- A guard behind a starter pinion: if the flywheel's ring gear comes too close, its side must meet this piece and not the rolled rim of the clutch cover behind.
- It sits on a 21 mm tube, against a flat shoulder 37 mm across, which is the datum. The corner between tube and shoulder has a 0.2 mm radius.
- The pinion's flat rear face, 37.5 mm across the tooth tips, must end up 2 mm in front of the shoulder. A ring clamps the stack.
- The clutch cover's rim, 48.2 mm across, starts 1.5 mm behind the shoulder.
- The ring gear's side reaches from 15.75 mm off the axis outward, and stops 0.3 mm short of this piece.
- The engine's bore is 54 mm.
- More inertia about the axis helps the pinion's throw.
- Damp air, 20,000 a year.

This is a flat disc, so it is blanked from 2 mm DC01 sheet, which sets the pinion's distance without machining. A compound die cuts hole and edge together and keeps them concentric. Tumbling takes off the burr and zinc keeps off rust.

The 21.15 mm bore slips over the tube. A sharp rear edge would ride on the radius in the shoulder's corner and hold the disc 0.04 mm off the shoulder even when centred, and more on one side when not. So that edge has a 0.3 mm chamfer, countersunk after blanking, which clears the 0.2 mm radius even where the bore touches the tube. The outside is 45.5 mm, which reaches 4 mm beyond the pinion's tips and gives the ring gear a flat face to meet. It stays inside the cover's rim, so it adds nothing to the unit's diameter. At that size it weighs about 20 g, most of it far from the axis, where it adds to the lag that throws the pinion. The front edge keeps the 0.4 mm rounding that blanking leaves.

The model, in OpenSCAD:

```openscad
// Flange. Its front face, toward the pinion, is at z = 0; its rear face, at z = 2, lies against the shoulder.

$fn = 180;

CHAMFER = 0.4;
FLANGE_D = 45.5;
FLANGE_T = 2;
TUBE_D = 21;
TUBE_PLAY = 0.15;  // ring, pinion and flange slip over it
SLIP_BORE = TUBE_D + TUBE_PLAY;
BORE_CHAMFER = 0.3;  // on the rear edge; clears the 0.2 radius in the shoulder's corner

rotate_extrude()
    polygon(concat(
        [[SLIP_BORE / 2, 0]],
        // the blank's rolled-over edge
        [for (a = [-90 : 7.5 : 0])
            [FLANGE_D / 2 - CHAMFER + CHAMFER * cos(a), CHAMFER + CHAMFER * sin(a)]],
        [
            [FLANGE_D / 2, FLANGE_T],
            [SLIP_BORE / 2 + BORE_CHAMFER, FLANGE_T],
            [SLIP_BORE / 2, FLANGE_T - BORE_CHAMFER]
        ]
    ));
```
